- The fixed running surface inside a track's idler wheel. Two meet end to end in each wheel, mirrored.
- Datum: the plane where the two meet.
- Axle: 24.96 mm across. The pair must fill 52 mm between two washers, and an end screw clamps it with about 12 kN.
- Plastic bush in the wheel: 30 mm bore, 20 mm long, with a 40 mm flange whose outer face is at 20.8 mm. Its bore closes by 0.08 mm when pressed in and by 0.12 mm when soaked.
- Lip seal for a 35 mm shaft, from 21.5 to 25.5 mm.
- The wheel must be held endways in both directions with little float.
- Peak radial load 1.1 kN on the more heavily loaded bush.
- Sand in sea water will wear it; it must be renewable.
- 96 a year.

Each sleeve is half of the 52 mm, so 26 mm long. It has two diameters.

- **Journal, 21 mm long.** The bush closes to 29.8 mm in service, so the finished journal is 29.7 mm and keeps 0.1 mm of play. The load gives 1,100 / (29.7 x 20) = 1.9 MPa.
- **Head, 5 mm long and 35 mm across.** Its rim is the seal's track, and its inner face stops the bush's flange. Two mirrored sleeves hold the wheel both ways, with about 0.3 mm of float in all after plating.

Sand would score bare 316, so both diameters are ground and hard chromed by 0.05 mm. The steel is therefore ground to 29.6 and 34.9 mm before plating. The bore and ends stay bare, so the clamped length is exact.

The journal's wall is 2.3 mm, and 0.4 mm chamfers inside and out leave 129 mm² at its end face. The end screw's 12 kN puts 93 MPa on it. The sleeve is turned from bar before grinding.

The model, in CadQuery:

```python
"""Idler sleeve."""

import cadquery as cq

AXLE_D = 25
BUSH_BORE = 30
JOURNAL_D, JOURNAL_L, JOURNAL_HEAD = BUSH_BORE - 0.3, 21, 5  # pressing closes the nylon bushes by 0.08 and soaking by 0.12
CHROME = 0.05  # journals and seal tracks are ground under size and plated up to it
TRACK_D = 35


def unplated(d, stock):
    """A chromed diameter before plating, with stock on each side for grinding."""
    return round(d + 2 * (stock - CHROME), 2)


def make_idler_sleeve(stock=0):
    """The hard, renewable track of a bush and, on its head, of a seal. Two meet in each idler, and the axle's end screw clamps them between two washers."""
    top = JOURNAL_L + JOURNAL_HEAD
    lead = 0.4 + stock / 2
    head = (
        cq.Workplane("XY", origin=(0, 0, JOURNAL_L))
        .circle(unplated(TRACK_D, stock) / 2)
        .extrude(JOURNAL_HEAD)
        .edges("%CIRCLE")
        .chamfer(lead)
    )
    bore = cq.Workplane("XY").circle(AXLE_D / 2).extrude(top)
    return (
        cq.Workplane("XY")
        .circle(unplated(JOURNAL_D, stock) / 2)
        .extrude(JOURNAL_L)
        .faces("<Z")
        .edges()
        .chamfer(lead)
        .union(head)
        .cut(bore)
        .edges(cq.selectors.RadiusNthSelector(0))
        .chamfer(lead)
    )


result = make_idler_sleeve()
```
